- Closes the open outside of an arch-shaped casting on top of a robot, over cables and screws; it must come off for service.
- Datum: midway between the arch's feet, x forward, y left, z up.
- The arch's outer face: sides at y = ±246.5, top at z = 150.5, corners of radius 98.5. Its channel is 88 mm wide, and flat lands reach to x = ±46.
- The posts below end at z = 0, with outer faces at y = ±248.
- Inside each end of the closure a separate aluminium hook is bonded, 20 mm wide, from z = 9 to 38. Its tongue drops into a slot in the arch's floor.
- On top: M4 screws of a bracket at (2, ±14) and (30, ±28); 3.5 mm screws from below at (0, -42) and (0, 70); a 16 mm switch body at (-4, -68); leads at (-20, 0) and (20, 0). The one at (20, 0) runs through a grommet in the bracket, whose 18 mm lip reaches 2 mm below the bracket.
- Hands touch it, and it is wiped daily.
- 3,000 a year.

The arch's face is flat across and curved only round two corners, so one strip of sheet can cover it. I laser-cut a blank 710 x 92 mm from aluminium 5052-H32 and roll both ends through 90 degrees to the arch's 98.5 mm radius. That takes no mould, and the paint has no joint to bridge. The laser leaves the outer edges square, and hands run along them, so they are rounded by 0.5 mm before painting, across the ends too.

At 1.5 mm thick the strip finishes flush with the posts at y = ±248. Its 92 mm width covers the 88 mm channel with 2 mm on each land. The ends stop 1 mm above the posts, so that the strip rests on the arch and not on them. A casting 0.5 mm narrow and 0.2 mm low lets each end down by 0.25 + 0.2 = 0.45 mm. With a gap of 0.2 mm it would land on its post; this one still leaves 0.55 mm.

The bracket's four screws hold the strip in the middle, and the hooks keep its ends from being pulled outward. With the screws out, it lifts off.

Holes are 4.5 mm for the bracket's screws, 3.8 mm for the two from below and 26 mm round the switch. The two leads have 14 and 20 mm.

The model, in build123d:

```python
"""Arch cap. z = 0 is the underside of its top, 150.5 above the arch's feet."""

import math
from build123d import *

SIDES = (1, -1)  # left, right
CLEAR = {3: 3.4, 4: 4.5, 5: 5.5, 6: 6.6, 10: 10.5}  # clearance holes by thread size
POST_OUT = 248
ARCH_HIGH = 152
ARCH_R_OUT = 100
CAP_T = 1.5
CAP_HALF = 46
POST_GAP = 1  # from the ends to the posts; a small casting takes 0.45 of it
EDGE_R = 0.5  # on the outer edges, for the hands
BRACKET_SCREWS = [(x, s * y) for x, y in ((2, 14), (30, 28)) for s in SIDES]
NECK_SCREWS, STOP_AT, CAMERA_AT = ((0, -42), (0, 70)), (-4, -68), (-20, 0)
HEAD_WAY = (20, 0)
GROMMET_D = 16


def contour(points, plane=Plane.XY):
    """A closed wire through (x, y) or (x, y, corner radius)."""
    edges, marks = [], []
    for before, here, after in zip([points[-1], *points], points, [*points[1:], points[0]]):
        p = Vector(*here[:2])
        if len(here) < 3 or not here[2]:
            marks.append((p, None, p))
            continue
        a, b = (Vector(*before[:2]) - p).normalized(), (Vector(*after[:2]) - p).normalized()
        half = math.acos(a.dot(b)) / 2
        reach = here[2] / math.tan(half)
        marks.append((p + a * reach, p + (a + b).normalized() * (here[2] / math.sin(half) - here[2]), p + b * reach))
    for (start, mid, end), following in zip(marks, [*marks[1:], marks[0]]):
        if mid is not None:
            edges.append(Edge.make_three_point_arc(start, mid, end))
        if (following[0] - end).length > 1e-6:
            edges.append(Edge.make_line(end, following[0]))
    return Wire(edges).transform_shape(plane.reverse_transform)


def oblong(x0, x1, y0, y1, r=0, z=0):
    return contour([(x0, y0, r), (x1, y0, r), (x1, y1, r), (x0, y1, r)], Plane.XY.offset(z))


def blank(outline, *holes):
    """A flat sheet. Each of holes is a wire, or (diameter, centres)."""
    inner = []
    for hole in holes:
        inner += [hole] if isinstance(hole, Wire) else [Wire.make_circle(hole[0] / 2, Plane((*p, 0))) for p in hole[1]]
    return Face(outline, inner)


def k_factor(radius, t):
    return 0.38 if radius <= t else 0.43 if radius <= 3 * t else 0.5


def allowance(angle, radius, t):
    return math.radians(abs(angle)) * (radius + k_factor(radius, t) * t)


def folded(flat, t, bends=()):
    """The flat, t thick, with each bend (from, to, angle, inside radius) folding what lies left of its line."""
    base, parts = flat, []
    for start, end, angle, radius in bends:
        line = Vector(*end) - Vector(*start)
        place, half = Plane((*start, 0), x_dir=line, z_dir=(0, 0, 1)).location, allowance(angle, radius, t) / 2
        beyond = lambda y: place * Face(oblong(-1000, 1000, y, 1000))
        hinge = Axis((0, -half, t + radius if angle > 0 else -radius), (1 if angle > 0 else -1, 0, 0))
        section = Face(Wire.make_polygon([(0, -half, 0), (line.length, -half, 0), (line.length, -half, t), (0, -half, t)]))
        flange = Solid.extrude((flat - (place * Face(oblong(-1000, 1000, -1000, half)))).face(), (0, 0, t))
        parts += [place * Solid.revolve(section, abs(angle), hinge), place * (Pos(0, -2 * half) * place.inverse() * flange).rotate(hinge, abs(angle))]
        base = (base - beyond(-half)).face()
    return [Solid.extrude(base, (0, 0, t)), *parts]


def cap_sheet():
    """The strip that closes the arch: flat, thickness, bends. Its underside is z = 0."""
    radius, straight = ARCH_R_OUT - CAP_T, POST_OUT - ARCH_R_OUT
    roll = allowance(90, radius, CAP_T)
    end = straight + roll + ARCH_HIGH - ARCH_R_OUT - POST_GAP
    flat = blank(oblong(-CAP_HALF, CAP_HALF, -end, end), (CLEAR[4], BRACKET_SCREWS), (3.8, NECK_SCREWS), (26, [STOP_AT]), (14, [CAMERA_AT]), (GROMMET_D + 4, [HEAD_WAY]))
    return flat, CAP_T, [((-s * CAP_HALF, s * (straight + roll / 2)), (s * CAP_HALF, s * (straight + roll / 2)), -90, radius) for s in SIDES]


def outer_edges(solid):
    """The edges round the strip's outer face, without its holes."""
    outside = lambda p: p.Z > CAP_T - 0.01 or abs(p.Y) > POST_OUT - 0.01
    at_rim = lambda p: abs(p.X) > CAP_HALF - 0.01 or p.Z < CAP_T - ARCH_HIGH + POST_GAP + 0.01
    return [e for e in solid.edges() if at_rim(e @ 0.5) and outside(e @ 0) and outside(e @ 1)]


with BuildPart() as cap:
    add(folded(*cap_sheet()))
    fillet(outer_edges(cap.part), EDGE_R)

result = cap.part
```
